On each rail of a board conveyor, belt and board must be lifted together by up to 9 mm, so that the board's edge is pinched against a fixed strip, whose underside is 9 mm above the top of the resting belt. The full 9 mm is reached only with no board. Datum: the board's edge line, the underside of the belt's upper run, and mid-length.

The belt, 3 mm wide, runs just inside the edge line and returns 22 mm lower. A fixed guide stands over the rail, with its face on the edge line and its underside at datum height. The rail's face is 5 mm outside, with 0.5 mm slide washers on it and two shoulder screws, 8 mm across and 4 mm long, at ±235 mm, 31 mm down. Two air cylinders push with 105 N each at ±210 mm; their rod ends, threaded M4, are 7 mm inside the edge line and 71 mm down. Boards are 50 to 510 mm long and lie centrally. 600 a year.

The blade has to pass behind the returning belt, under the guide and up beside it, so its section steps inward as it rises. It is milled from 6061 plate on both sides and anodised for the sliding belt.

- **Web:** 3.4 mm thick, behind the belt. With the washer it leaves 0.1 mm of play under the screw heads.
- **Lip:** 2.9 mm wide and 10 mm high. It starts 0.1 mm inside the guide's face, so it can rise past it. The wider part below stops 1 mm short of the guide at full lift.
- **Lugs:** two, reaching under the returning belt to the rods.
- **Slots:** 8.1 mm wide. Their lower ends meet the shoulder screws at 9 mm and stop the lift.

A short board loads the middle hardest: 105 N x 210 mm = 22 N m. With I = 35 000 mm⁴ that gives 16 MPa and 0.13 mm of bend. The length of 506 mm supports nearly the whole of the longest board.

The model, in CadQuery:

```python
"""Clamp blade. z counts up from the floor: the underside of the belt's upper run is at z = 899. y = 0 is the board's edge line, with y pointing inward, and x = 0 is mid-length."""

import cadquery as cq

SIDES = (-1, 1)
SHEET = 1.5
WAIST_Z = 720
DECK_Z = WAIST_Z - SHEET
RAIL_15_TOP = 28
PASS_Z = 900
EDGE = 3
BELT_T = 1
RAIL_Y = (-15, -5)
RAIL_TOP = PASS_Z - BELT_T
GUIDE = (15, 10)
FOCUS_Z = RAIL_TOP + GUIDE[1]  # top of a clamped board
BASE_TOP = DECK_Z + 20
BAR_Z = (BASE_TOP + RAIL_15_TOP, BASE_TOP + RAIL_15_TOP + 12)
CYLINDER = (29, 45)
CYLINDER_Y = 7
CLAMP_XS = (-210, 210)
ROD_TOP = BAR_Z[1] + CYLINDER[1] + 4.5
CLAMP_LIFT = FOCUS_Z - PASS_Z  # with no board; the cylinders have 1 to spare
BLADE_L, BLADE_Y, BLADE_LIP_Y, BLADE_Z, BLADE_LUG = 506, (RAIL_Y[1] + 0.5, -1.1), (0.1, EDGE), (850, 880, RAIL_TOP - CLAMP_LIFT - 1), (20, 8)
BLADE_GUIDES, GUIDE_SCREW, SLOT_PLAY = [(side * 235, 868) for side in SIDES], (8, 4), 0.1  # two shoulder screws in the rail guide the blade


def both(half):
    return -half, half


def about(middle, size):
    return middle - size / 2, middle + size / 2


def block(xs, ys, zs):
    size = [max(span) - min(span) for span in (xs, ys, zs)]
    return cq.Workplane("XY").box(*size, centered=False).translate((min(xs), min(ys), min(zs)))


(back, face), (low, head, neck), (wide, high), end = BLADE_Y, BLADE_Z, BLADE_LUG, BLADE_L / 2
near, far = about(CLAMP_XS[1], wide)
half = [(near, low), (near, ROD_TOP), (far, ROD_TOP), (far, low), (end, low), (end, neck)]

# the belt runs on its lip, and is lifted with the board
blade = (
    cq.Workplane("XZ", origin=(0, face, 0))
    .polyline(half + [(-x, z) for x, z in half[::-1]])
    .close()
    .extrude(face - back)
)
blade = (
    blade.edges("|Y")
    .filter(lambda e: abs(e.Center().z - low) < 0.01 and abs(e.Center().x) > far + 1)
    .fillet(3)
)
blade = (
    blade.edges("|Y")
    .filter(lambda e: abs(e.Center().z - low) < 0.01 and abs(e.Center().x) < far + 1)
    .fillet(11)
)
blade = blade.union(block(both(end), (face, BLADE_LIP_Y[1]), (head, neck)))
blade = blade.union(block(both(end), BLADE_LIP_Y, (neck, RAIL_TOP)))
for x in CLAMP_XS:
    blade = blade.union(block(about(x, wide), (face, CYLINDER_Y + 6), (ROD_TOP, ROD_TOP + high)))

holes = (
    cq.Workplane("XY", origin=(0, 0, ROD_TOP))
    .pushPoints([(x, CYLINDER_Y) for x in CLAMP_XS])
    .circle(4.8 / 2)
    .extrude(high)
)
blade = blade.cut(holes)

# their lower ends stop the lift
slot_top, slot_low = 0.5, -CLAMP_LIFT + SLOT_PLAY / 2
slot_w = GUIDE_SCREW[0] + SLOT_PLAY
slots = (
    cq.Workplane("XZ", origin=(0, face, 0))
    .pushPoints([(x, z + (slot_top + slot_low) / 2) for x, z in BLADE_GUIDES])
    .slot2D(slot_top - slot_low + slot_w, slot_w, 90)
    .extrude(face - back)
)
blade = blade.cut(slots)

result = blade
```
